A robotic mower's nose runs on two caster wheels. Each wheel is made of two of these parts, which meet on its mid-plane. Sizes in mm from that plane and the wheel's axis.

- The axle lies 48 above the ground.
- Each half holds one ball bearing 608 (22 outside, 7 wide), its inner face 14 from the mid-plane.
- The bent rod that carries the wheel passes 35 from the mid-plane on one side.
- Load: 126 N on one wheel, the whole mower.
- It rolls and swivels on soft lawn without cutting in, and must not fill with grass or mud.
- Sun, rain, hosing.
- 240,000 a year.

At 240,000 a year one mould should make every piece, so the half is designed to fit its own twin. Two pegs and two holes on the joint face meet their counterparts when a second half is turned against it. The pair is then welded. ASA welds well and stands the sun. But between flat joint faces, with no ridge to melt, an ultrasonic weld would be weak and could let water in. So the rim's and the hub's joint faces each have a ridge 0.4 high and 0.8 wide at its foot, but only in the two opposite quarters, between the x and y axes, that hold the pegs. The quarters with the holes stay flat. The pegs let the twin go on in two positions, half a turn apart, and in both each ridge then meets a flat.

The radius is 48, from the axle's height. Each half is 26 wide, which gives a 52 mm drum that spreads the load on soft ground and leaves 9 to the rod. The tread is crowned and rounds off at the side, so the wheel can swivel without an edge digging in. The side is closed but for two blind holes behind the pegs, 3.4 wide and 22 deep, which soil may fill but not pass; six ribs inside carry the load from tread to hub.

The bearing presses into a straight seat, 0.08 tight, against a shoulder at 14. The seat opens slightly outward to lead the ring in. Twenty-four shallow grooves cross the tread.

The part in build123d (millimetres):

```python
"""Caster half. Two of these, face to face, are a caster wheel."""

import math
from build123d import *

DRAFT = 1.0         # degrees, on moulded walls
SLIGHT = 0.5        # in bores
TIGHT = 0.08        # interference of a press fit in plastic


def lean(height, angle=DRAFT):
    return abs(height) * math.tan(math.radians(angle))


def polar(r, angle):
    return r * math.cos(math.radians(angle)), r * math.sin(math.radians(angle))


def outline(corners, grow=0.0):
    """A sketch through corners (x, y) or (x, y, radius), grown all round by grow."""
    spots = [Vector(c[0], c[1]) for c in corners]
    ways = [(b - a) for a, b in zip(spots, spots[1:] + spots[:1])]
    sense = math.copysign(1, sum(p.cross(w).Z for p, w in zip(spots, ways)))
    bends = []
    for k, p in enumerate(spots):
        u, v = ways[k - 1].normalized(), ways[k].normalized()
        turn = math.atan2(u.cross(v).Z, u.dot(v))
        if abs(turn) < 1e-4:
            continue
        p += Vector(u.Y + v.Y, -u.X - v.X) * (sense * grow / (1 + u.dot(v)))
        slant, r = abs(math.tan(turn / 2)), corners[k][2] if len(corners[k]) > 2 else 0
        if r:
            r = max(min(r, 0.47 * min(ways[k - 1].length, ways[k].length) / slant) + grow * sense * math.copysign(1, turn), 0.3)
        bends.append((p - u * r * slant, p + (v - u).normalized() * r * (1 / math.cos(turn / 2) - 1), p + v * r * slant) if r else (p,))
    edges = []
    for bend, following in zip(bends, bends[1:] + bends[:1]):
        edges += [Edge.make_three_point_arc(*bend)] if len(bend) > 1 else []
        edges.append(Edge.make_line(bend[-1], following[0]))
    return Face(Wire(edges))


def stacked(*levels, on=Plane.XY):
    """A ruled loft through levels (corners, height, grow)."""
    return Solid.make_loft([on * Pos(Z=z) * outline(corners, grow).outer_wire() for corners, z, grow in levels], ruled=True)


def block(corners, z0, z1, grow=0.0, draft=DRAFT, on=Plane.XY):
    """An outline drawn out from z0 to z1, narrowing by its draft."""
    if not draft:
        return Solid.extrude(on * Pos(Z=z0) * outline(corners, grow), on.z_dir * (z1 - z0))
    return stacked((corners, z0, grow), (corners, z1, grow - lean(z1 - z0, draft)), on=on)


def peg(d, z0, z1, draft=DRAFT, at=(0, 0), on=Plane.XY):
    """A round boss or hole of diameter d at z0, narrowing toward z1."""
    seat = Plane(on.from_local_coords((*at[:2], z0)), on.x_dir, on.z_dir * math.copysign(1, z1 - z0))
    return Solid.make_cone(d / 2, d / 2 - lean(z1 - z0, draft), abs(z1 - z0), seat) if draft else Solid.make_cylinder(d / 2, abs(z1 - z0), seat)


def rib(a, b, thick, z0, z1, draft=0.6, on=Plane.XY):
    """A rib from a to b, thick at its root z0."""
    side = Vector(b[1] - a[1], a[0] - b[0]).normalized() * thick / 2
    return block([(p[0] + s * side.X, p[1] + s * side.Y) for p, s in ((a, 1), (b, 1), (b, -1), (a, -1))], z0, z1, 0, draft, on)


def section(corners):
    """Half a section (radius, height) of a round piece, to revolve about z."""
    return Plane.XZ * outline(corners)


FRONT = Plane.XZ    # sketches in (x, z), drawn out along -y


def gusset(profile, thick, z0, z1, draft=0.6):
    """A rib along x with a profile (x, z), thick at its root z0."""
    ends = [(pick(p[0] for p in profile) + past, 0) for pick, past in ((min, -1), (max, 1))]
    return rib(*ends, thick, z0, z1, draft) & block(profile, -2 * thick, 2 * thick, 0, 0, FRONT)


CASTER_R = 48
CASTER_W = 52
BEARING_608 = (8, 12.5, 22, 7)      # bore, inner ring, outside, width
CASTER_SEAT = 14    # from the wheel's middle to each bearing

r, w, seat = CASTER_R, CASTER_W / 2, (BEARING_608[2] - TIGHT) / 2
with BuildPart() as half:
    revolve(section([(r - 3.4, 0), (r, 0), (r - 0.5, w * 0.45, 80), (r - 2.2, w - 1.5, 4), (seat + 3, w), (seat + 0.6, w), (seat, CASTER_SEAT + 5.5), (seat, CASTER_SEAT), (seat - 1.2, CASTER_SEAT), (seat - 1, 0),
                     (seat + 2.4, 0), (seat + 2.8, w - 3), (r - 5.2, w - 4.4, 1.5), (r - 3.7, w * 0.45)]), Axis.Z)
    with PolarLocations(0, 6):
        add(gusset([(seat + 1.5, 2), (r - 2.5, 2), (r - 2.6, w * 0.45), (r - 4.2, w - 3.2), (seat + 1.5, w - 2)], 2.1, w, 1))
    with PolarLocations(0, 24, 7.5):        # tread grooves
        add(gusset([(r + 1, 0), (r - 0.8, 0), (r - 1.3, w * 0.45), (r - 3, w - 1), (r + 1, w - 1)], 1.2, 0, w, -0.6), mode=Mode.SUBTRACT)
    add([peg(7, 0, w - 3.2, -0.5, polar(28, a)) for a in (30, 150, 210, 330)])
    add([peg(3, 0, -4, DRAFT, polar(28, a)) for a in (30, 210)])
    with PolarLocations(0, 2):      # ridges that melt in the weld, in the pegs' quarters only, so that each meets a flat of the twin
        add([Solid.revolve(section([(middle - 0.4, 0), (middle + 0.4, 0), (middle, -0.4)]), 90, Axis.Z) for middle in (r - 2.1, seat + 0.7)])
    add([peg(3.1, 0, w - 4, SLIGHT, polar(28, a)) for a in (150, 330)], mode=Mode.SUBTRACT)
    add([peg(3.4, w, 3, DRAFT, polar(28, a)) for a in (30, 210)], mode=Mode.SUBTRACT)

result = half.part
```
